We need 10,000 wheels a year for the third reduction of a small servo, 4.7:1. Each is driven by a ten-tooth pinion of module 0.3 (shift +0.5), 8.55 mm away, and passes up to 1.5 N·m at stall to the pinion it sits on.

That carrying pinion has ten teeth of module 0.5, shift +0.45, turned down to a stub 5.3 mm across with ground tips and hardened, unground flanks. With the top of the output gear as zero, the stub runs from a shoulder at 0.25 mm up to 2.85 mm. The output shaft stands 10.55 mm from the wheel's axis and is up to 6.5 mm across. A ball bearing hangs over the wheel at 3.0 mm. Everything runs in grease.

At 4.7:1 the wheel has 47 teeth. A shift of −0.5 matches the pinion's and gives a tip of 14.4 mm, which passes the output shaft with 0.1 mm to spare. There's no room for a larger wheel, so strength has to come from width and steel: it fills the stub's whole 2.6 mm, in case-hardened 16MnCr5. The mesh force is 1,500 / 7.05 = 213 N.

The hole is broached to the stub's own ten teeth. Its outer diameter is 5.28 mm, 0.02 mm under the ground tips, so those alone centre and grip the wheel. The flanks are hardened and not ground, so each gets 0.015 mm of play, to be filled with retaining compound. If all ten share the torque, they press with about 60 MPa.

The wheel is a plain disc. It keeps 0.25 mm over the output gear and 0.15 mm under the bearing.

CAD program (build123d, mm):

```python
"""Third wheel, about its own axis; it sits on the next stage's pinion. z runs up from the underside of the servo's case: the top of the output gear, the brief's zero, is at z = 29.7. The branch for stage 2 is not used here."""

from math import acos, cos, pi, radians, sin, tan
from build123d import *

STAGES = {1: (0.3, 8, 49, 1), 2: (0.3, 13, 44, 1.3), 3: (0.3, 10, 47, 2.6), 4: (0.5, 10, 32, 4.4)}
PRESSURE_ANGLE = 20
SHIFTS = {1: (0.55, -0.55), 2: (0.6, -0.6), 3: (0.5, -0.5), 4: (0.45, -0.35)}  # pinion, wheel
TIP_RELIEF = {1: (0.13, 0), 2: (0.06, 0), 3: (0.08, 0), 4: (0.1, 0.05)}  # off the diameter, so that each tip keeps a land
THINNING = {1: 0.02, 2: 0.015, 3: 0.01, 4: 0.01}  # off the thickness of each tooth, for backlash
WHEEL_Z = {1: 22.55, 2: 23.75, 3: 29.95, 4: 25.3}  # underside of each stage's wheel
PINION_Z = {1: (22.4, 23.6), 2: (22.55, 25.15), 3: (26.35, 32.55), 4: (25.3, 32.55)}  # both ends of each pinion's teeth
BELL_D, BELL_ROOM, BELL_HUB = 8.8, 7, 1.6
STUB = {2: (4.3, WHEEL_Z[1], WHEEL_Z[1] + STAGES[1][3]), 3: (3.3, PINION_Z[3][0], PINION_Z[3][0] + BELL_HUB), 4: (5.3, WHEEL_Z[3], PINION_Z[4][1])}
STUB_PILOT, STUB_PRESS = {2: 3.7, 3: 2.75, 4: 4.4}, 0.02  # the ground tips of the stub centre the wheel and grip it; the flanks carry the torque
STUB_FLANK_PLAY = 0.015  # at each flank, since these are hardened and not ground
MIN_Z = (Align.CENTER, Align.CENTER, Align.MIN)


def level(z):
    return Plane.XY.offset(z)


def polar(r, angle):
    return r * cos(angle), r * sin(angle)


def tip_d(stage, wheel):
    module, *teeth, _ = STAGES[stage]
    return module * (teeth[wheel] + 2 + 2 * SHIFTS[stage][wheel]) - TIP_RELIEF[stage][wheel]


def half_tooth(r, stage, teeth, shift):
    """Half the angle that an involute tooth takes up at radius r."""
    module, a = STAGES[stage][0], radians(PRESSURE_ANGLE)
    b = acos(min(1, module * teeth / 2 * cos(a) / r))
    return (pi / 2 + 2 * shift * tan(a) - THINNING[stage] / module) / teeth + tan(a) - a - tan(b) + b


def toothed(stage, teeth, shift, tip):
    """An involute outline, with a tooth on +x."""
    module = STAGES[stage][0]
    root, top = module * (teeth / 2 - 1.25 + shift), tip / 2
    foot = max(root, module * teeth / 2 * cos(radians(PRESSURE_ANGLE)))
    flank = [(r, half_tooth(r, stage, teeth, shift)) for r in (foot + (top - foot) * f for f in (0, 0.15, 0.4, 0.7, 1))]
    pitch, heel, edges = 2 * pi / teeth, flank[0][1], []
    for at in (k * pitch for k in range(teeth)):
        for side in (-1, 1):
            edges.append(Edge.make_spline([Vector(polar(r, at + side * half)) for r, half in flank]))
            if foot > root:
                edges.append(Edge.make_line(polar(root, at + side * heel), polar(foot, at + side * heel)))
        edges.append(Edge.make_three_point_arc(*(polar(top, at + side * flank[-1][1]) for side in (-1, 0, 1))))
        edges.append(Edge.make_three_point_arc(*(polar(root, at + turn) for turn in (heel, pitch / 2, pitch - heel))))
    return Face(Wire(edges))


def stage_outline(stage, wheel):
    return toothed(stage, STAGES[stage][1 + wheel], SHIFTS[stage][wheel], tip_d(stage, wheel))


def stub_socket(stage):
    """Corners of the broached hole that takes the stub teeth of that stage's pinion."""
    teeth = STAGES[stage][1]
    inner, outer = STUB_PILOT[stage] / 2, (STUB[stage][0] - STUB_PRESS) / 2
    flank = [(r, half_tooth(r, stage, teeth, SHIFTS[stage][0]) + STUB_FLANK_PLAY / r) for r in (inner, (2 * inner + outer) / 3, (inner + 2 * outer) / 3, outer)]
    floor = [(outer, side * flank[-1][1] / 2) for side in (-1, 0, 1)]
    corners = [(r, -half) for r, half in flank] + floor + [(r, half) for r, half in reversed(flank)]
    return [polar(r, 2 * pi * k / teeth + half) for k in range(teeth) for r, half in corners]


stage = 3

z, face, (_, roof, top) = WHEEL_Z[stage], STAGES[stage][3], STUB[stage + 1]
with BuildPart() as wheel:
    extrude(level(z) * stage_outline(stage, True), face, dir=(0, 0, 1))
    if stage == 2:
        with Locations((0, 0, z)):
            Cylinder(BELL_D / 2, top - z, align=MIN_Z)
            Cylinder(BELL_ROOM / 2, roof - z, align=MIN_Z, mode=Mode.SUBTRACT)
    with BuildSketch(level(z)):
        Polygon(*stub_socket(stage + 1), align=None)
    extrude(amount=top - z, mode=Mode.SUBTRACT)

result = wheel.part
```
